- Covers the metal base of a brace's knee joint and backs its latch spring. The base carries the leg's loads.
- Heights are from the thigh bar's inner face, distances up the thigh from the knee axis. The bar is 3.04 mm thick and the cover travels along it.
- Base: underside at 3.2, with play down to the bar; 35 mm wide and 7.6 high from 41 to 85, taller below that; then two ears, 24 wide overall and 9.2 high, up to 103.5.
- Two M3 screws come up through the base at 80.5, 11.2 either side of centre.
- Latch: 9.53 wide, pivoted at 99.5, its lever leaving upward and outward.
- Latch spring: 6.5 across, at 74.5, standing on height 5.2 and needing 7.1 of length; it pushes with 7.5 to 14 N.
- The shank link sweeps past at height 18.1. Strap slots start 35 either side of centre.
- Knocks, sweat, cleaning wipes. 1,000 a year.

The spring sets the roof: 5.2 + 7.1 puts its inside at 12.3 mm. A 2.2 mm wall brings the top to 14.5, which leaves 3.6 mm under the sweeping link.

I mould it in PA6-GF30, which stands a steady spring push and knocks. The rim sits at 3.2 mm, level with the base's underside and 0.16 clear of the bar. The base's play can take up that gap, so the rim may rub lightly: over its whole travel while the leg's length is being set, and over 0.9 mm in wear, which is the latched tooth's play along the bar. The plan tapers from 62 to 54 mm, inside the strap slots, and the sides slope 20°, which also frees it from the mould.

Two bosses come down to the base at 7.6 mm and take heat-set M3 inserts, so the screws stay hidden beneath. Ribs beside the ears, with 0.2 mm play, locate the cover sideways. The upper end is slotted 9.9 mm wide for the latch, and the lower end is notched over the base.

CAD program (CadQuery, mm):

```python
"""Knee slider."""

import math
import cadquery as cq

LATCH_W = 9.53
WALL = 2.2
DRAFT = 1.5
RIB_DRAFT = 0.6
INSERT_D = 4
INSERT_BOSS = 8
ARM_T = 14.5
THUMB_Y = 100
SLIDER_Z, SLIDER_TAB = 3.2, (28, 2.5)  # the tab's width and length
KNEE_SLIDER = (115, 45, 54, 62, 20, 5)  # top, end, widths there, the sides' slope, their edge
NOTCH_PITCH = 11
LATCH_DOWN = 15.5
LATCH_PLAY = 0.2
LATCH_PIN = (3, 24)
BASE_W = 35
BASE_SCREWS = (11.2, 80.5)
BASE_Z = 7.6


def tan(degrees):
    return math.tan(math.radians(degrees))


def rib(x0, y0, x1, y1, root, tip):
    """A drafted rib with these sizes at its tip."""
    tall = abs(tip - root)
    grow = 2 * tall * tan(RIB_DRAFT)
    plane = cq.Plane(((x0 + x1) / 2, (y0 + y1) / 2, root), (1, 0, 0), (0, 0, math.copysign(1, tip - root)))
    return cq.Workplane(plane).rect(abs(x1 - x0) + grow, abs(y1 - y0) + grow).extrude(tall, taper=RIB_DRAFT)


BASE_SPOTS = [(side * BASE_SCREWS[0], BASE_SCREWS[1]) for side in (-1, 1)]
LATCH_SLOT, EAR_W = LATCH_W + 2 * LATCH_PLAY, LATCH_PIN[1]


def slider_body(sizes, wall=0):
    """The slider's outer body; with a wall, the room inside it, which runs 1 past the rim."""
    (top, end, upper, lower, slope, edge), (tab, tall), past = sizes, SLIDER_TAB, 20
    lean = (lower - upper) / 2 / (top - end)
    below = 1 if wall else 0
    rim = SLIDER_Z - below

    def inset(draft):
        return wall / math.cos(math.radians(draft)) - below * tan(draft)

    def half_width(y, draft):
        return lower / 2 - (y - end) * lean - inset(draft) * math.hypot(1, lean)

    # Sloping sides with rounded edges, longer than the slider
    low, high = half_width(end - past, slope), half_width(top + past, slope)
    sides = (
        cq.Workplane("XY", origin=(0, 0, rim))
        .polyline([(low, end - past), (high, top + past), (-high, top + past), (-low, end - past)])
        .close()
        .extrude(ARM_T - wall - rim, taper=slope)
        .faces(">Z")
        .edges("not |X")
        .fillet(edge - wall)
    )

    # Its ends, with the tab
    drawn_in = inset(DRAFT)
    y0, y1, y2 = end + drawn_in, top - drawn_in, top + tall - drawn_in
    half = [
        (half_width(y0, DRAFT) + 0.5, y0),
        (half_width(y1, DRAFT) + 0.5, y1),
        (tab / 2 - drawn_in, y1),
        (tab / 2 - drawn_in, y2),
    ]
    points = half + [(-x, y) for x, y in reversed(half)]
    outline = (
        cq.Sketch()
        .polygon(points + points[:1])
        .vertices(">>X[1] or >>X[-2]")
        .fillet(3.5 - drawn_in)
    )
    ends = (
        cq.Workplane("XY", origin=(0, 0, rim))
        .placeSketch(outline)
        .extrude(ARM_T + 2 * WALL - wall - rim, taper=DRAFT)
    )
    return sides.intersect(ends)


def slider_notches(sizes):
    """The latch passes through the slider's top end, and the base through its lower end."""
    top, end = sizes[:2]
    return [
        rib(-LATCH_SLOT / 2, top - LATCH_DOWN - 0.3, LATCH_SLOT / 2, top + 2 * SLIDER_TAB[1], 2, ARM_T + 0.5),
        rib(-BASE_W / 2 - 0.1, end - 1, BASE_W / 2 + 0.1, end + 2 * WALL, 2, BASE_Z + 0.2),
    ]


def slider(sizes):
    ceiling = ARM_T - WALL
    part = slider_body(sizes).cut(slider_body(sizes, WALL))
    for notch in slider_notches(sizes):
        part = part.cut(notch)

    # Drafted bosses with blind holes for the inserts
    spots = cq.Workplane("XY", origin=(0, 0, BASE_Z)).pushPoints(BASE_SPOTS)
    part = part.union(spots.circle(INSERT_BOSS / 2).extrude(ceiling + 0.5 - BASE_Z, taper=-RIB_DRAFT))
    spots = cq.Workplane("XY", origin=(0, 0, BASE_Z)).pushPoints(BASE_SPOTS)
    part = part.cut(spots.circle(INSERT_D / 2).extrude(ceiling - BASE_Z, taper=RIB_DRAFT))

    # Braces locate it on the base's ears
    room = slider_body(sizes, 1)
    for side in (-1, 1):
        for y in (THUMB_Y, THUMB_Y - NOTCH_PITCH):
            brace = rib(side * (EAR_W / 2 + 0.2), y - 0.7, side * sizes[3], y + 0.7, ceiling + 0.5, SLIDER_Z + 1)
            part = part.union(brace.intersect(room))
    return part


result = slider(KNEE_SLIDER)
```
